- The work is clamped to this turning disc of a bench welding positioner. Its diameter is agreed: 330 mm.
- Customers use M12 bolts anywhere round the disc, and chucks with three M8 screws on a 100 or a 120 mm circle.
- Below sits a hub: flange 90 mm across, spigot 49.9 mm and 2.5 mm high. Six M6 screws on a 78 mm circle come up through it and reach 8 mm past its face. A ring 180 mm across is clamped under the flange, 16 mm below the disc.
- The hub's M10 centre screw, with a 22.4 mm head, is tightened from above through the disc.
- Loads: 220 kg flat; 100 kg upright, centred 100 mm off the face.
- Welding current leaves through the hub's face. Spatter lands on top.
- The lathe can't swing this diameter. 600 a year.

Strength asks little. Even with all 220 kg on one edge, 2,160 N × 120 mm / 9,800 mm³ gives 26 MPa in a 15 mm plate. The threads use the thickness better: the M6 holes are tapped 9.5 mm deep from below and drilled to 11.5, so they stay blind and no spatter gets into them.

Six radial slots, 14 mm wide for M12 bolts, run from 54 to 126 mm radius. They start outside the hub's flange, so a nut fits beneath; with its washer it takes 13.3 of the 16 mm above the ring, which leaves 2.7 mm for the bolt's end. The two sets of M8 holes lie between the slots. A 30 mm bore passes the centre screw's head, and a 50 mm recess, 3 mm deep, centres the disc on the hub.

S235 plate is laser-cut and then milled at rim, bore, recess and slots, because the lathe is too small. The slots are chamfered on both faces. The steel stays bare, since paint would block the current.

The model, in FreeCAD:

```python
"""Table. The face lies on z = 0."""

import math
import FreeCAD as App
import Part
from FreeCAD import Vector

PITCH = {3: 0.5, 4: 0.7, 5: 0.8, 6: 1, 8: 1.25, 10: 1.5}  # ISO 261 coarse
TAP_DRILL = {3: 2.5, 4: 3.3, 5: 4.2, 6: 5, 8: 6.8, 10: 8.5}
EDGE = 0.5  # chamfer of bore, slots and M8 holes, and lead-in of the recess
HUB_SPIGOT_D = 50
HUB_PCD = 78
HUB_SCREW = 6
TABLE_D, TABLE_T, TABLE_BORE, TABLE_CHAMFER = 330, 15, 30, 1
SLOT_W, SLOT_IN, SLOT_OUT, SLOTS = 14, 54, 126, 6
CHUCK_CIRCLES, CHUCK_SCREW = [(100, 30), (120, 20)], 8  # circle and first angle, for 200 and 300 mm chucks
TABLE_RECESS_L, TABLE_THREAD = 3, 9.5


def polar(r, angle):
    return r * math.cos(math.radians(angle)), r * math.sin(math.radians(angle))


def circle_of(d, count, first=0):
    return [polar(d / 2, first + 360 * k / count) for k in range(count)]


def disc(d, z0, z1, at=(0, 0)):
    return Part.makeCylinder(d / 2, abs(z1 - z0), Vector(at[0], at[1], min(z0, z1)))


def tapped(size, depth, at, spare=3):
    """A blind thread up from the underside, drilled some pitches deeper."""
    thread = disc(size, -TABLE_T, depth - TABLE_T, at)
    drill = disc(TAP_DRILL[size], -TABLE_T, depth + spare * PITCH[size] - TABLE_T, at)
    return thread.fuse(drill)


def rims(part, *rings):
    """The round edges about the z axis that have these (diameter, z)."""
    rounds = [e for e in part.Edges
              if isinstance(e.Curve, Part.Circle) and math.hypot(e.Curve.Center.x, e.Curve.Center.y) < 1e-3]
    return [e for e in rounds
            if any(abs(2 * e.Curve.Radius - d) < 1e-3 and abs(e.Curve.Center.z - z) < 1e-3 for d, z in rings)]


def chuck_holes():
    return [at for d, first in CHUCK_CIRCLES for at in circle_of(d, 3, first)]


def table_slots():
    r = SLOT_W / 2
    x0, x1 = SLOT_IN + r, SLOT_OUT - r
    outline = Part.Wire([
        Part.LineSegment(Vector(x0, -r, 0), Vector(x1, -r, 0)).toShape(),
        Part.Arc(Vector(x1, -r, 0), Vector(SLOT_OUT, 0, 0), Vector(x1, r, 0)).toShape(),
        Part.LineSegment(Vector(x1, r, 0), Vector(x0, r, 0)).toShape(),
        Part.Arc(Vector(x0, r, 0), Vector(SLOT_IN, 0, 0), Vector(x0, -r, 0)).toShape(),
    ])
    slot = Part.Face(outline).extrude(Vector(0, 0, -TABLE_T))
    return [slot.rotated(Vector(0, 0, 0), Vector(0, 0, 1), 360 * k / SLOTS) for k in range(SLOTS)]


table = disc(TABLE_D, 0, -TABLE_T)
table = table.cut(disc(TABLE_BORE, 0, -TABLE_T))
table = table.cut(disc(HUB_SPIGOT_D, -TABLE_T, TABLE_RECESS_L - TABLE_T))
table = table.makeChamfer(TABLE_CHAMFER, rims(table, (TABLE_D, 0), (TABLE_D, -TABLE_T)))
table = table.makeChamfer(EDGE, rims(table, (TABLE_BORE, 0), (HUB_SPIGOT_D, -TABLE_T)))

table = table.cut(table_slots())
# the level edges off the z axis are those of the slots, above and below
slot_edges = [e for e in table.Edges
              if e.BoundBox.ZLength < 1e-3 and math.hypot(e.CenterOfMass.x, e.CenterOfMass.y) > 1]
table = table.makeChamfer(EDGE, slot_edges)

table = table.cut([disc(CHUCK_SCREW, 0, -TABLE_T, at) for at in chuck_holes()])
chuck_edges = [e for e in table.Edges
               if isinstance(e.Curve, Part.Circle)
               and abs(2 * e.Curve.Radius - CHUCK_SCREW) < 1e-3 and abs(e.Curve.Center.z) < 1e-3]
table = table.makeChamfer(EDGE, chuck_edges)

table = table.cut([tapped(HUB_SCREW, TABLE_THREAD, at, 2) for at in circle_of(HUB_PCD, 6)])

result = table
Part.show(result)
```
